One end of a plasma cutting table's fume chamber needs a removable cover between two posts 1,480 mm apart, above a sill and below a rim beam 315 mm apart. An extraction duct of 254 mm outside diameter comes through the middle of this opening and ends 20 mm in front of the posts' outer faces, flush with the cover. The plate that holds the duct is 340 mm wide, reaches from sill to rim beam and stands 25 mm behind the posts' outer faces. Each post has two M5 threads in its inner side, 190 mm apart about mid-height and 30 mm behind its outer face, and shims of 1.5 mm nominal go between post and cover. Foam tape 12 mm wide, squeezed to 2 mm, seals top and bottom against slight suction, and 120 covers are made a year.

A pan with four flanges suits this opening: the side flanges take the screws, and the top and bottom ones carry the tape. I choose 1.5 mm DC01, laser-cut, folded and powder coated. The flanges also stiffen a face almost 1.5 m long.

Outside it measures 1,477 x 311 mm. That leaves 1.5 mm for a shim at each end and 2 mm for the squeezed tape above and below. The face stands 20 mm proud to meet the duct's end, so the side flanges are 65 mm deep and reach 15 mm past the screws. The top and bottom flanges are 44 mm deep, enough for the 12 mm tape behind the posts' outer faces, and end 1 mm short of the duct's plate.

The port is 259 mm across, 2.5 mm clear all round, because the duct is welded to the frame and will not stand exactly central. Screw holes are 6.6 mm for M5 for the same reason. Exposed cut edges are broken 0.3 mm.

The model, in build123d:

```python
"""Port panel. The origin is in the middle of its outer face; y runs up and z into the chamber, so the posts' outer faces lie at z = 20."""

import math
from build123d import *
from build123d.topology import topo_explore_connected_faces

UP = (0, 0, 1)
BOTH = (-1, 1)


def spots(way, points):
    """Places on a face that looks along way."""
    return [Plane(origin=p, z_dir=way).location for p in points]


def row(count, pitch):
    return [(k - (count - 1) / 2) * pitch for k in range(count)]


def grid(xs, ys, zs):
    return [(x, y, z) for x in xs for y in ys for z in zs]


CLEAR = {3: 3.4, 4: 4.5, 5: 5.5, 6: 6.6, 10: 11}  # ISO 273, medium
SKIN = 1.5
SHEET = 2
SEAM = 0.15  # half the gap at a folded corner
EDGE_BREAK = 0.3  # on cut edges that a hand meets; brushed by hand where the piece is too large to tumble
HAND_HOLE = 50  # round holes wider than this have their edges broken too
BED_W = 1840
BED_H = 700
RIM = 150
POST = 180
FOOT_H = 115
SILL_H = 120
SILL_TOP, RIM_Z = FOOT_H + SILL_H, BED_H - RIM
END_SPAN = BED_W - 2 * POST
SEAL_T = 2
PANEL_H = RIM_Z - SILL_TOP - 2 * SEAL_T
PANEL_PROUD = 20
PANEL_DEEP = 45
PANEL_LIP = 24
PANEL_SCREW_IN = 30
PANEL_SCREW_ROWS = row(2, 190)
SHIM_T = 1.5
PORT_D = 250


def outline(points, radius=0):
    """A polygon's sketch, its corners rounded."""
    with BuildSketch() as sketch:
        Polygon(*points, align=None)
        if radius:
            fillet(sketch.vertices(), radius)
    return sketch.sketch


def oblong(w, h, x=0, y=0):
    """A rectangle's corners, clockwise from the lower left."""
    return [(x - w / 2, y - h / 2), (x - w / 2, y + h / 2), (x + w / 2, y + h / 2), (x + w / 2, y - h / 2)]


def plate(points, thick, radius=0, plane=Plane.XY, mode=Mode.ADD):
    extrude(plane * outline(points, radius), thick, dir=plane.z_dir, mode=mode)


def holes(places, d, deep):
    with Locations(*places):
        Cylinder(d / 2, deep, align=(Align.CENTER, Align.CENTER, Align.MAX), mode=Mode.SUBTRACT)


def setback(angle, t, r=None):
    """From a bend's outer corner to where its radius starts."""
    return (t + (r or t)) * math.tan(math.radians(angle) / 2)


def flange(a, b, angle, leg, t, r=None, plane=Plane.XY):
    """Bends a flange up from the edge a to b, on its left; leg is its flat length or its outline (along, out). Gives the flange's plane."""
    a, b, outer = plane.from_local_coords(a), plane.from_local_coords(b), t + (r or t)
    root, wide = Plane(a, x_dir=b - a, z_dir=plane.z_dir), (b - a).length
    edge = root.location * Rot(90, 0, 0) * outline(oblong(wide, t, wide / 2, t / 2))
    revolve(edge, Axis(root.from_local_coords((0, 0, outer)), root.x_dir), angle)
    beyond = Plane(root.location * Pos(0, 0, outer) * Rot(angle, 0, 0) * Pos(0, 0, -outer))
    plate(leg if isinstance(leg, list) else oblong(wide, leg, wide / 2, leg / 2), t, plane=beyond)
    return beyond


def pan(corners, depths, t, r=None, rim=None, longer=None):
    """A folded pan by its outer sizes: corners clockwise, a depth for the side after each (0: no flange); rim, if the sides splay; longer, at corners where they reach further."""
    count, z = len(corners), Vector(UP)
    base, rim = [Vector(p) for p in corners], [Vector(p) for p in rim or corners]
    along = [(base[(k + 1) % count] - base[k]).normalized() for k in range(count)]
    out = [z.cross(way) for way in along]
    angles = [math.atan2(depths[k], (rim[k] - base[k]).dot(out[k])) if depths[k] else 0 for k in range(count)]
    backs = [setback(math.degrees(angle), t, r) for angle in angles]
    normals = [z * math.cos(angle) - way * math.sin(angle) for angle, way in zip(angles, out)]
    flat = [base[k] - along[k] * (backs[k - 1] / along[k].dot(out[k - 1])) - along[k - 1] * (backs[k] / along[k - 1].dot(out[k])) for k in range(count)]
    plate(flat, t)
    for k in (k for k in range(count) if depths[k]):
        slant = depths[k] / math.sin(angles[k])
        reach, ends = slant - t / math.tan(angles[k]), []
        for corner, other, inward in ((k, k - 1, 1), ((k + 1) % count, (k + 1) % count, -1)):
            trim = t * math.tan(math.radians(normals[k].get_angle(normals[other])) / 2) + SEAM if depths[other] else 0
            low, high = ((base[corner] + (rim[corner] - base[corner]) * (v / slant) - flat[k]).dot(along[k]) + inward * trim for v in (backs[k], reach))
            relief = (flat[corner] - flat[k]).dot(along[k]) + inward * t * bool(depths[other])
            ends.append((inward * max(inward * relief, inward * low), low, high, reach - backs[k] + (longer or {}).get(corner, 0)))
        (start, low0, high0, out0), (end, low1, high1, out1) = ends
        leg = [(low0 - start, 0), (low1 - start, 0), (high1 - start, out1), (high0 - start, out0)]
        flange(flat[k] + along[k] * start, flat[k] + along[k] * end, math.degrees(angles[k]), leg, t, r)


def panel(span, proud):
    """A pan between two posts, screwed to them over shims from inside, through the open top of the bed."""
    wide = span - 2 * SHIM_T
    pan(oblong(wide, PANEL_H), [PANEL_DEEP + proud, PANEL_LIP + proud] * 2, SKIN)
    for s in BOTH:
        holes(spots((s, 0, 0), grid([s * wide / 2], PANEL_SCREW_ROWS, [PANEL_SCREW_IN + proud])), CLEAR[6], SKIN)


def port_panel_blank():
    with BuildPart() as cover:
        panel(END_SPAN, PANEL_PROUD)
        holes([(0, 0, SKIN)], PORT_D + 2 * SHEET + 5, SKIN)
    return cover.part


blank = port_panel_blank()
t = SKIN
both = True

def square(edge):
    a, b = (Face(face).normal_at(edge @ 0.5) for face in topo_explore_connected_faces(edge, piece.part))
    return abs(a.dot(b)) < 0.5

with BuildPart() as piece:
    add(blank)
    skins = piece.faces().filter_by(lambda face: face.area > t * sum(edge.length for edge in face.edges()))
    if not both:
        skins = skins.filter_by(lambda face: face.normal_at().dot(face.center() - blank.center()) > 0)
    chamfer([edge for edge in skins.edges() if edge.length > (math.pi * HAND_HOLE if edge.is_closed else 3 * t) and square(edge)], EDGE_BREAK)

result = piece.part
```
